The vertical axis of a router has a servo motor standing above its ball screw. It needs a mount on the top edge of the carriage, a 25 mm aluminium plate whose front face is 35 mm behind the screw's axis. All positions are from that axis. The servo has a 70 mm pilot and four M6 screws on a 90 mm circle. Its 40 mm coupling reaches up to 8 mm above the carriage's top edge.

An extraction duct's arm lies on top, with M6 screws at x = ±70 mm, 45 mm in front and 5 mm behind. An M12 x 1 proximity switch points down at x = 105 mm, 45 mm in front, over the slide. Peak motor torque is 9.6 N m, and the 4.2 kg motor is shaken at up to 22 m/s² sideways. One per router, 120 a year.

Everything here hangs from one accurate bore, so I mill the mount from 6061 plate, cutting bore, outline and holes in one clamping. It is 240 x 122 x 20 mm and reaches from the carriage's rear face to 62 mm in front of the screw.

The 70 mm pilot bore goes right through, so the coupling can rise into it. Four M8 screws hold the plate down along the middle of the carriage's edge, at ±60 and ±100 mm, outside the motor's flange. Their heads are sunk 9 mm and have 11 mm of metal beneath. Their 9 mm holes let the plate shift 0.5 mm each way, and nothing on it finds the screw's axis, while a backlash-free coupling of this size takes only about 0.1 mm. So before they are tightened, a dial gauge clamped to the screw's bare end is swung round the bore, and the plate is shifted until the reading stays within 0.05 mm. The coupling then goes in through the bore.

Servo and duct screws have threads in the plate, and so does the switch, whose height can then be set by turning it. The loads are light: 9.6 N m on a 45 mm radius is about 53 N for each motor screw. The 20 mm thickness is there for threads and stiffness.

The part in FreeCAD (millimetres):

```python
"""Motor plate."""

import math
import FreeCAD as App
import Part
from FreeCAD import Vector

SIDES = (1, -1)
CLEARANCE = {3: 3.2, 4: 4.5, 5: 5.5, 6: 6.6, 8: 9, 10: 11, 12: 13.5}
COUNTERBORE = {5: 10, 6: 11, 8: 15}
BLOCK_H = 40
SERVO_PILOT = 70
SERVO_PCD = 90
PLATE_T = 20
SPINDLE_Y = 3150
SPINDLE_OFFSET, SPACER_T, CARRIAGE_T = 72, 30, 25
SLIDE_Y = SPINDLE_Y + SPINDLE_OFFSET
Z_RAIL_Y = SLIDE_Y + PLATE_T + SPACER_T + BLOCK_H
SCREW_Y = Z_RAIL_Y - 35
MOTOR_PLATE = (240, 122)
Z_SENSOR = (105, -45)


def corners(w, h):
    return [(sx * w / 2, sy * h / 2) for sx in SIDES for sy in SIDES]


def bolt_square(pcd):
    return corners(pcd / math.sqrt(2), pcd / math.sqrt(2))


def bore(shape, d, z0, z1, points=((0, 0),)):
    for x, y in points:
        shape = shape.cut(Part.makeCylinder(d / 2, z1 - z0, Vector(x, y, z0)))
    return shape


def sink(shape, d, length, points, z):
    """Counterbored clearance holes."""
    shape = bore(shape, CLEARANCE[d], z - length, z, points)
    return bore(shape, COUNTERBORE[d], z, z + 2 * d, points)


def tap(shape, d, points):
    """Threads through a wall or plate."""
    return bore(shape, d, -10, PLATE_T + 10, points)


def seat(shape, d, z, depth):
    """A bore down from the face at z, with a 0.5 lead-in."""
    shape = bore(shape, d, z - depth, z)
    rim = [e for e in shape.Edges
           if isinstance(e.Curve, Part.Circle)
           and abs(e.Curve.Radius - d / 2) < 1e-6
           and abs(e.Curve.Center.z - z) < 1e-6]
    return shape.makeChamfer(0.5, rim)


SENSOR_D = 12
CARRIAGE_BACK = Z_RAIL_Y + CARRIAGE_T
MOTOR_PLATE_SCREWS = [(x, Z_RAIL_Y + CARRIAGE_T / 2 - SCREW_Y) for x in (-100, -60, 60, 100)]
DUCT_SCREWS = [(s * 70, y) for s in SIDES for y in (-45, 5)]

w, h = MOTOR_PLATE
plate = Part.makeBox(w, h, PLATE_T, Vector(-w / 2, CARRIAGE_BACK - SCREW_Y - h, 0))
plate = plate.makeFillet(6, [e for e in plate.Edges if abs(e.CenterOfMass.z - PLATE_T / 2) < 1e-6])
plate = seat(plate, SERVO_PILOT, PLATE_T, PLATE_T)
plate = sink(plate, 8, 25, MOTOR_PLATE_SCREWS, PLATE_T - 9)
plate = tap(plate, 6, bolt_square(SERVO_PCD) + DUCT_SCREWS)
plate = bore(plate, SENSOR_D, 0, PLATE_T, [Z_SENSOR])

result = plate
Part.show(result)
```
